We need a driven wheel that pulls a small crane carriage along a polished 6 mm steel rod by friction. It must also guide the carriage sideways.

The wheel sits on a 6 mm steel shaft whose axis is 12 mm above the rod's axis. The shaft has a 2 mm cross hole at the wheel's centre for a 12 mm long spring pin. For grip, use stock round rubber rings: 12 mm inside diameter, 2.5 mm cord.

Each wheel carries up to about 10 N and drives with up to 2.5 N, starting and stopping every few seconds. It runs dry, indoors. There is 5.3 mm of room on either side of the rod's centreline. Quantity: 4,800 a year. Worn rings should be replaceable without scrapping the wheel.

Two rings side by side grip better than one here, because the rod settles between them and is centred. The wheel is therefore a flanged drum with a square groove.

The groove's root is 14 mm, which stretches the 12 mm rings by a sixth and holds them without glue. It is 6.4 mm wide: each ring lies against a flange, and the rod has 0.2 mm on each side. The flanges are 24 mm across and reach down to the rod's axis, so they guide it. The rod stays 2 mm clear of the root, so the load rests on rubber alone.

The spring pin passes through the root between the rings and ends 1 mm below the surface. Its torque is only 2.5 N × 9 mm = 23 N·mm.

Acetal runs dry against steel and turns cleanly from bar. Overall width is 9 mm.

The model, in OpenSCAD:

```openscad
// Drive wheel.

$fn = 96;

WHEEL_D = 24;
WHEEL_W = 9;
GROOVE_W = 6.4;
TYRE_ROOT = 14;
DRIVE_PIN_D = 2;
SHAFT_D = 6;
CHAMFER = 0.4;
eps = 0.01;

// A flanged drum that a spring pin through its root holds on a 6 mm shaft.
module bobbin(d, root, width, gap) {
    difference() {
        rotate_extrude()
            polygon([
                [0, -width / 2],
                [d / 2 - CHAMFER, -width / 2],
                [d / 2, -width / 2 + CHAMFER],
                [d / 2, -gap / 2],
                [root / 2, -gap / 2],
                [root / 2, gap / 2],
                [d / 2, gap / 2],
                [d / 2, width / 2 - CHAMFER],
                [d / 2 - CHAMFER, width / 2],
                [0, width / 2]
            ]);
        cylinder(d = SHAFT_D, h = width + 2 * eps, center = true);
        rotate([0, 90, 0])
            cylinder(d = DRIVE_PIN_D, h = root + 2 * eps, center = true);
    }
}

bobbin(WHEEL_D, TYRE_ROOT, WHEEL_W, GROOVE_W);
```
